Each AA cell in a toy's battery bay needs an end contact that also brings the current through the bay's wall to a soldered wire. There are two per toy, left and right of the middle, so 200,000 a year; one shape for both sides is welcome.

From the bay's middle, x toward the cell, and from the wall's inner face, y into the bay:
- the cell's axis is at x 15.5, and its pole should meet metal close to the wall;
- plastic grips between x 2 and 8 hold a 0.3 mm strip 1.5 mm off the wall; a barb leaves 6.2 mm for its height;
- the 1.2 mm wall has a slot at x 1.3, 1.2 wide; behind it 5 mm are free for soldering.

One contact gets a 5 mm coil spring soldered on. The cell pushes with about 5 N. Current is 0.55 A, and 1.5 A in a stall. Dry air, cells changed often.

Two hundred thousand small bent strips a year are work for a progressive die. I take DC01 steel, 0.3 x 6 mm, nickel plated so that it solders and doesn't rust. Over some 25 mm of length it has about 2 milliohm, which drops 1 mV at 0.55 A; copper alloy would gain nothing.

The 5 N of the cell should not bend the strip. From its root, 1.5 mm off the wall, it steps back by 1.3 mm, so the plate behind the cell lies almost on the wall and is backed by it. The plate ends 2.9 mm past the cell's axis, enough for the 5 mm spring.

At the other end a tag turns square through the slot and stands 3.7 mm out behind the wall, with a 1.2 mm hole for the wire.

The strip is symmetrical about its middle height, so turned over it serves the other side, and one die makes both.

The model, in FreeCAD:

```python
"""Terminal contact. x runs from the bay's middle; y = 0 is the middle of the strip at its root, 1.5 mm into the bay from the wall's inner face; z = 0 is the middle of its height."""

import math

import FreeCAD as App
import Part
from FreeCAD import Vector

CELL_X = 15.5
STRIP_T, STRIP_W, STRIP_R = 0.3, 6, 1.0
ROOT_X, JOGGLE, JOGGLE_L, PLATE_END_X = 8, 1.3, 2.4, CELL_X + 2.9
TAG_X, TAG_L, TAG_HOLE_D, STRIP_HOLE_D = 1.3, 6.5, 1.2, 1.5
STRIP_HOLE_X, TAG_HOLE_Y = 5, 1.4 - TAG_L


def wing():
    """The middle line of a contact from its root, over the joggle, to the end of its plate, which lies on the wall."""
    return [(ROOT_X, 0), (ROOT_X + JOGGLE_L, -JOGGLE), (PLATE_END_X, -JOGGLE)]


def terminal_line():
    return [(TAG_X, -TAG_L), (TAG_X, 0), *wing()]


def left_of(direction):
    return Vector(-direction.y, direction.x, 0).normalize()


def strip_side(line, offset):
    """The edges of one face of the strip, offset to the left of its middle line, with rounded bends."""
    points = [Vector(x, y, -STRIP_W / 2) for x, y in line]
    radius = STRIP_R + STRIP_T / 2
    edges = []
    start = points[0] + left_of(points[1] - points[0]) * offset
    for before, corner, after in zip(points, points[1:], points[2:]):
        u = (corner - before).normalize()
        v = (after - corner).normalize()
        half = u.getAngle(v) / 2
        setback = radius * math.tan(half)
        middle = corner + (v - u).normalize() * (radius / math.cos(half) - radius)
        bend_start = corner - u * setback + left_of(u) * offset
        bend_middle = middle + left_of(u + v) * offset
        bend_end = corner + v * setback + left_of(v) * offset
        edges.append(Part.makeLine(start, bend_start))
        edges.append(Part.Arc(bend_start, bend_middle, bend_end).toShape())
        start = bend_end
    end = points[-1] + left_of(points[-1] - points[-2]) * offset
    edges.append(Part.makeLine(start, end))
    return edges


def bent_strip(line):
    left = strip_side(line, STRIP_T / 2)
    right = strip_side(line, -STRIP_T / 2)
    first_end = Part.makeLine(right[0].Vertexes[0].Point, left[0].Vertexes[0].Point)
    last_end = Part.makeLine(left[-1].Vertexes[-1].Point, right[-1].Vertexes[-1].Point)
    profile = Part.Wire([*left, last_end, *reversed(right), first_end])
    return Part.Face(profile).extrude(Vector(0, 0, STRIP_W))


contact = bent_strip(terminal_line())
strip_hole = Part.makeCylinder(STRIP_HOLE_D / 2, 1, Vector(STRIP_HOLE_X, -0.5, 0), Vector(0, 1, 0))
tag_hole = Part.makeCylinder(TAG_HOLE_D / 2, 1, Vector(TAG_X - 0.5, TAG_HOLE_Y, 0), Vector(1, 0, 0))
contact = contact.cut(strip_hole).cut(tag_hole)

result = contact
Part.show(result)
```
